We need a wall that keeps stones and mud out of the slewing gear of an excavator grapple. Take the ring's axis and the top face of the turning disc below as datum (z = 0).

- The deck plate above lies from z = 37 to 57. Its outline is an arc of R173 about the axis and a nose of R70 about a point 187.5 mm in front, joined by tangents.
- Inside, the gear reaches R156.5. The pinion reaches R41 about the nose's centre.
- The disc, R162, turns relative to the wall.
- A 3 mm plate closes the nose from below, at z = 0 to 3, and needs the wall to hold it.
- Opened cylinders sweep close beneath, so nothing may go below z = 0.

It carries no working load, but rubble strikes it. 150 a year.

The wall has to follow the deck's outline and stand up to knocks, nothing more. A strip of S355, 5 mm thick, is rolled round the deck's edge and welded to it. At 150 a year this needs no press tool.

It is 57 mm high, from z = 0 to the deck's top face. So it hides the whole gear, covers the deck's edge, and stays out of the cylinders' sweep. Its inside lies on the deck's outline, which leaves 11 mm to the turning disc and 16.5 mm to the gear. Outside the nose, a plain wall would leave that 11 mm as a slot open from below, which lets smaller stones and mud in to the teeth. So the wall's foot has a rim there, 8 mm wide and 3 mm thick, in to R165: that leaves a 3 mm slot, which only grit and thin mud can pass, and 8.5 mm to the gear. The rim is cut from S355 plate in three segments, welded inside the wall and ground flush below. Its ends stop 1 mm short of the nose's plate, and the weld between them fills that gap.

The strip's ends meet on the nose's arc, 38° round from its tip, with a 1 mm gap for a butt weld. The top outer edge is rounded to R3, milled after welding, so no sharp corner is left for hoses or hands.

The part in CadQuery (millimetres):

```python
"""Skirt."""

import math
import cadquery as cq

PIVOT_Z = 545
PLATE = 12
THICK = 20
DISC_Z = PIVOT_Z + 208
MODULE = 5
RING_TEETH = 61
PINION_TEETH = 14
GEAR_CENTRES = MODULE * (RING_TEETH + PINION_TEETH) / 2
RING_Z = DISC_Z + PLATE
RING_H = 34
RING_STEP = 5
RING_SEAT = 2
DECK_Z = RING_Z + RING_H + RING_STEP - RING_SEAT
DECK_TOP = DECK_Z + THICK
DECK_R = 173
NOSE_R = 70
SKIRT_T, SKIRT_H, SKIRT_ROUND, SKIRT_GAP, SEAM_ANGLE = 5, DECK_TOP - RING_Z, 3, 1, 38
DISC_D, RIM_T, RIM_PLAY = 324, 3, 3  # the rim keeps stones out between wall and turning disc
NOSE_ANGLE = math.degrees(math.asin((DECK_R - NOSE_R) / GEAR_CENTRES))


def polar(r, angle, about=(0, 0)):
    return about[0] + r * math.cos(math.radians(angle)), about[1] + r * math.sin(math.radians(angle))


def deck_outline(grow=0):
    shoulder, nose = polar(DECK_R + grow, -NOSE_ANGLE), polar(NOSE_R + grow, -NOSE_ANGLE, (0, -GEAR_CENTRES))
    return (
        cq.Workplane("XY")
        .moveTo(*shoulder)
        .threePointArc((0, DECK_R + grow), (-shoulder[0], shoulder[1]))
        .lineTo(-nose[0], nose[1])
        .threePointArc((0, -GEAR_CENTRES - NOSE_R - grow), nose)
        .close()
    )


skirt = (
    deck_outline(SKIRT_T)
    .extrude(SKIRT_H)
    .faces(">Z")
    .edges()
    .fillet(SKIRT_ROUND)
    .cut(deck_outline().extrude(SKIRT_H))
)

# the rim: it runs into the wall, and stops a weld's gap short of the nose's plate
rim_end = polar(DECK_R, -NOSE_ANGLE)[1] + SKIRT_GAP
rim = (
    cq.Workplane("XY")
    .circle(DECK_R + SKIRT_T / 2)
    .circle(DISC_D / 2 + RIM_PLAY)
    .extrude(RIM_T)
    .cut(
        cq.Workplane("XY", origin=(0, rim_end - DECK_R, 0))
        .box(2 * DECK_R, DECK_R, RIM_T, centered=(True, False, False))
    )
)

# the welded seam
seam = (
    cq.Workplane("XY")
    .box(SKIRT_GAP, 4 * SKIRT_T, SKIRT_H, centered=(True, True, False))
    .rotate((0, 0, 0), (0, 0, 1), SEAM_ANGLE)
    .translate((*polar(NOSE_R, SEAM_ANGLE - 90, (0, -GEAR_CENTRES)), 0))
)

result = skirt.union(rim).cut(seam)
```
